- Works two limit switches at the ends of a transfer switch's throw. Each one cuts the 240 V supply of a solenoid that may only be pulsed.
- It turns with a steel shaft, hexagonal, 8 mm across flats, which swings 22° to each side of upright within 20 to 40 ms. Rubber buffers stop it there, and let it swing 3.7° further for a moment, or 4.3° at 264 V.
- The cam is bedded on the shaft in epoxy, in a jig that lines it up with the hand lever, and so has no backlash.
- Datum: the shaft's axis, and the face of the hand lever on it.
- Along the shaft, this part also keeps the lever 13.9 mm from a thrust washer of 10.5 mm bore and 20 mm outside.
- The switches' steel levers hang on either side, 4.2 mm wide and centred 8.6 mm from the hand lever's face. They reach from 41.5 down to 13.5 mm above the axis.
- A switch trips when its lever is pushed out to 17.1 mm from the upright plane. At 18.8 mm the lever meets the switch's body. It pushes back with about 2 N. It is of spring steel, 0.4 mm thick, and the body's flat face ends 24.5 mm above the axis.
- At each end of the throw one switch is pressed and the other is free.
- 1,000 transfers in 20 years, -30 to 40 °C outdoors. 3,000 a year.

Two round noses on one arm do the work, each of 3 mm radius, centred 22 mm from the axis and 22.5° to either side of upright. At the end of the throw the leading nose stands at 22 + 22.5 = 44.5°. It pushes its switch to 22 x sin 44.5° + 3 = 18.4 mm, which is 1.3 mm past the trip point and 0.4 mm short of the switch's body. The other nose is then almost upright and leaves its switch free. While the buffers give, the leading nose goes on to as much as 22 x sin 48.8° + 3 = 19.6 mm, and presses the lever against the switch's body. The lever's free end then bends by up to 0.8 mm, at 10 mm below the body's flat face and 27 mm below the hinge. That stresses it to 3 x 190,000 x 0.8 x 0.2 / (10 x 27) = 340 MPa, which spring steel bears. Near the end a nose moves 0.27 mm per degree, so the coil is cut about 5° before the stop.

The arm is 3 mm thick and runs in the middle of the 4.2 mm levers. A 13 mm hub fills the 13.9 mm between lever and washer, so no spacer is needed.

Flame-retardant nylon also insulates the shaft from the switches. The cam is moulded along the shaft. Its hexagon is tightest at the parting plane, 8.1 mm, and widens by 0.6° a side toward both ends. Its corners are rounded to only 0.2 mm, which leaves 9.29 mm across corners there, and the shaft measures 9.24 mm. A radius of 0.6 mm would leave 9.17 mm, and the cam would not go on.

CAD program (CadQuery, mm):

```python
"""Limit cam. Each nose presses the lever of a limit switch in the last degrees of the throw.

x runs along the shaft's axis, with the hand lever's face at x = -51.2; z points up the arm.
"""

from math import cos, radians, sin, sqrt, tan
import cadquery as cq

DRAFT = 0.6
CASE_X = 35
SHAFT_AF = 8
HUB_END = CASE_X + 0.3
HEX_PLAY = 0.1
THRUST_T = 2
CHEEK_T = 3
INNER_CHEEK_X = -54.2
LIMIT_X = -42.6
CAM_R, CAM_ANGLE, CAM_NOSE, CAM_T, CAM_HUB_D, CAM_ROOT = 22, 22.5, 3, 3, 13, 9  # pushes a switch's lever out to 18.4 from the upright plane; it trips at 17.1
BLEND, SMALL_BLEND = 0.8, 0.2  # inside corners; the small one, in the bore, clears the shaft's corners


def along_x(start, end):
    """A workplane across the shaft at start, facing end."""
    return cq.Workplane(cq.Plane((start, 0, 0), (0, 1, 0), (end - start, 0, 0)))


y, z = CAM_R * sin(radians(CAM_ANGLE)), CAM_R * cos(radians(CAM_ANGLE))
back, front, ends = LIMIT_X - CAM_T / 2, LIMIT_X + CAM_T / 2, (INNER_CHEEK_X + CHEEK_T, -HUB_END - THRUST_T)

# the root runs into the hub and the noses with fillets
hub_r, root_r, root_y = CAM_HUB_D / 2 + 1.2, 1.5, CAM_ROOT / 2
fillet_y = root_y + root_r
fillet_z = sqrt((hub_r + root_r) ** 2 - fillet_y**2)
hub_y, hub_z = (c * hub_r / (hub_r + root_r) for c in (fillet_y, fillet_z))
bottom, top = z - CAM_NOSE, z + CAM_NOSE

cam = (
    along_x(back, front)
    .moveTo(-hub_y, hub_z)
    .threePointArc((0, -hub_r), (hub_y, hub_z))
    .tangentArcPoint((root_y, fillet_z), relative=False)
    .lineTo(root_y, bottom - root_r)
    .tangentArcPoint((fillet_y, bottom), relative=False)
    .lineTo(y, bottom)
    .threePointArc((y + CAM_NOSE, z), (y, top))
    .lineTo(-y, top)
    .threePointArc((-y - CAM_NOSE, z), (-y, bottom))
    .lineTo(-fillet_y, bottom)
    .tangentArcPoint((-root_y, bottom - root_r), relative=False)
    .lineTo(-root_y, fillet_z)
    .tangentArcPoint((-hub_y, hub_z), relative=False)
    .close()
    .extrude(CAM_T, taper=DRAFT)
)
for start, end in zip((back, front), ends):
    cam = cam.union(along_x(start, end).circle(CAM_HUB_D / 2).extrude(abs(end - start), taper=DRAFT))

# where the hubs meet the web
cam = (
    cam.edges("%CIRCLE")
    .filter(lambda edge: abs(edge.radius() - CAM_HUB_D / 2) < 0.01)
    .fillet(BLEND)
)

# hexagonal bore, narrowing from both ends
for end in ends:
    depth = abs(end - back)
    across_flats = SHAFT_AF + HEX_PLAY + 2 * depth * tan(radians(DRAFT))
    cam = cam.cut(along_x(end, back).polygon(6, across_flats / cos(radians(30))).extrude(depth, taper=DRAFT))

# the corners of the bore
cam = (
    cam.edges(cq.selectors.BoxSelector((ends[0], -5, -5), (ends[1], 5, 5)))
    .filter(lambda edge: edge.BoundingBox().xlen > 1)
    .fillet(SMALL_BLEND)
)

result = cam
```
